When a rail cart's wheel is laid into its welded beam, a gap is left between the inner bearing housing's foot and its pad, nominally 4 mm. It has to be filled before the housing is bolted down, 200 times a year. Measured from the axle, the foot is 250 wide and 190 high with corners of 25 radius. A spigot of 160 diameter crosses the gap, and four M16 bolts pass at 105 either side and 60 above and below. The wheel can't be lifted out again for this, and the only way in is from the underside of the cart. The spigot carries the wheel's load; the filler sees just the bolts' clamping. Gaps differ from frame to frame by a few millimetres.

A closed ring would have to go on before the housing does, when nobody knows the gap yet. So the filler is a U, open at the top, which slides up round the spigot once the wheel lies in its seat.

The opening is 162 wide, a millimetre free each side. That leaves legs 44 wide, with room for closed 18 mm holes round the M16 bolts. These go in last and keep the piece from dropping out. The outline is that of the foot, 250 x 190, so the clamping force passes straight through and the foot isn't bent.

I cut it by laser from 4 mm S235 sheet and blacken it; paint would creep under the bolts. Other gaps only need another sheet thickness with the same outline.

The part in CadQuery (millimetres):

```python
"""Housing shim. Slid in round the spigot once the wheel block lies in its seats."""

import cadquery as cq

SPIGOT_D = 160
FOOT_W = 250
FOOT_H = 190
FOOT_R = 25
BOLT_PITCH = (210, 120)
BOLTS = [(i * BOLT_PITCH[0] / 2, j * BOLT_PITCH[1] / 2) for i, j in ((1, 1), (-1, 1), (-1, -1), (1, -1))]
SHIM_T = 4  # under each inner housing; 0 to 8 in steps of 2, to suit the beam as welded

shim = (
    cq.Workplane("XY")
    .box(FOOT_W, FOOT_H, SHIM_T, centered=(True, True, False))
    .edges("|Z")
    .fillet(FOOT_R)
    .cut(cq.Workplane("XY").circle((SPIGOT_D + 2) / 2).extrude(SHIM_T))
    .cut(cq.Workplane("XY").box(SPIGOT_D + 2, FOOT_H, SHIM_T, centered=(True, False, False)))
    .cut(cq.Workplane("XY").pushPoints(BOLTS).circle(18 / 2).extrude(SHIM_T))
)

result = shim
```
